Design the beam that carries one half of an oil-filled transformer tank on its concrete plinth, crosswise under the floor, with a load of 13.8 kN. From the tank's centre at plinth level, the M16 anchors lie 362 mm lengthwise and 410 mm to each side; the tank is 590 mm wide, the flat part of its floor 562 mm, with the underside 100 mm up, cooling fins overhang the anchors from 275 mm up, and two bracing plates meet the beam's inner face, 336 mm from the centre, at 220 mm to each side. It stands outdoors in rain at -25 to +40 °C, and the yearly need is 800.

This beam must hold the floor 100 mm up and reach anchors that lie 115 mm outside the tank's sides. A steel channel, 100 x 48 mm with 6 mm walls, does both when it is sawn to 1,000 mm and drilled. S235 welds readily to the tank and is painted with it.

The weight passes straight down the upright web: 13,800 N / (6 x 562 mm) = 4.1 MPa, so strength doesn't decide the section. The channel's back faces inward and gives the bracing plates a flat face. Its open side faces outward, because the fins overhead make it awkward to reach the anchors from above. A spanner has 88 mm between the flanges.

The 20 mm holes leave 2 mm all round an M16 anchor for errors in the plinth. They sit 26 mm from the back, so a 30 mm washer lies flat, clear of the web and inside the flange's edge. They go through both flanges.

The model, in CadQuery:

```python
"""Base channel. Its origin is at plinth level in the middle of its back, 336 mm lengthwise from the tank's centre; x runs outward."""

import cadquery as cq

BASE_H, BASE_W, BASE_T, BASE_L = 100, 48, 6, 1000
BASE_HOLE, BASE_HOLE_X, BASE_HOLE_PITCH = 20, 26, 820
SIDES = (-1, 1)


def channel_section(height, width, wall, plane):
    return cq.Workplane(plane).polyline([(0, 0), (width, 0), (width, wall), (wall, wall), (wall, height - wall), (width, height - wall), (width, height), (0, height)]).close()


holes = (
    cq.Workplane("XY")
    .pushPoints([(BASE_HOLE_X, s * BASE_HOLE_PITCH / 2) for s in SIDES])
    .circle(BASE_HOLE / 2)
    .extrude(BASE_H)
)

result = channel_section(BASE_H, BASE_W, BASE_T, "XZ").extrude(BASE_L / 2, both=True).cut(holes)
```
